The steel frames at the front and rear of a choke are insulated from each other, because a conductor through the core would form a shorted turn. Only the rear frame has an earth connection. Join the front one to it by a path that encloses none of the yoke's flux, with well under 0.1 ohm.

Datum: the middle of the bottom yoke's underside. The yoke is 250 mm long, 86 mm deep and 50 mm high. Upright steel feet, as long as the yoke and reaching its top edge, are pulled against its front and rear by three M10 bolts at height 25 mm, x = -100, 0 and 100. The bolts run in insulating tubes of 13 mm outside diameter. The cabinet's plate lies 8 mm below the yoke. One per unit, 2,000 a year.

A path from front to rear that goes under the yoke links no flux. So the strap is a channel that wraps the yoke from below, its legs squeezed between yoke and feet by the bolts already there. It needs no fastener of its own.

I cut it by laser from 0.5 mm galvanised DX51D and bend it twice. Thin sheet adds little to the clamped pack, and the zinc gives a clean contact.

Inside it is 86 mm wide, to fit the yoke. The bends have a 1 mm inside radius, so the floor lies 1 mm below the yoke, well clear of the cabinet's plate. The legs are 49 mm high and stop 2 mm short of the yoke's top. They are shorter than the channel is wide, so the second bend clears the first leg. Holes of 13.5 mm pass the tubes.

At 240 mm long its own resistance is a fraction of a milliohm.

The part in build123d (millimetres):

```python
"""Earth strap. A thin channel that the lower bolts clamp behind both feet. It passes under the yoke, and so links no flux.

The origin is the middle of the floor's upper face, 1 mm below the yoke's underside.
"""

from build123d import *

LIMB = 50  # width of a limb, height of a yoke
STACK = 82
PITCH = 100
LIMB_X = (-PITCH, 0, PITCH)
TIE_T = 2
PLATE_Y = STACK / 2 + TIE_T
STRAP_L, STRAP_H, STRAP_T, STRAP_R = 240, 49, 0.5, 1  # earth strap from foot to foot
FOOT_Y = PLATE_Y + STRAP_T
BOLT_HOLE = 13.5

with BuildPart() as strap:
    for wall, mode in ((STRAP_T, Mode.ADD), (0, Mode.SUBTRACT)):
        with BuildSketch(Plane.YZ) as channel:
            with Locations((0, -wall)):
                Rectangle(2 * (PLATE_Y + wall), STRAP_H + wall, align=(Align.CENTER, Align.MIN))
            fillet(channel.vertices().group_by(Axis.Y)[0], STRAP_R + wall)
        extrude(amount=STRAP_L / 2, both=True, mode=mode)
    with BuildSketch(Plane.XZ):
        with Locations([(x, STRAP_R + LIMB / 2) for x in LIMB_X]):
            Circle(BOLT_HOLE / 2)
    extrude(amount=FOOT_Y, both=True, mode=Mode.SUBTRACT)

result = strap.part
```
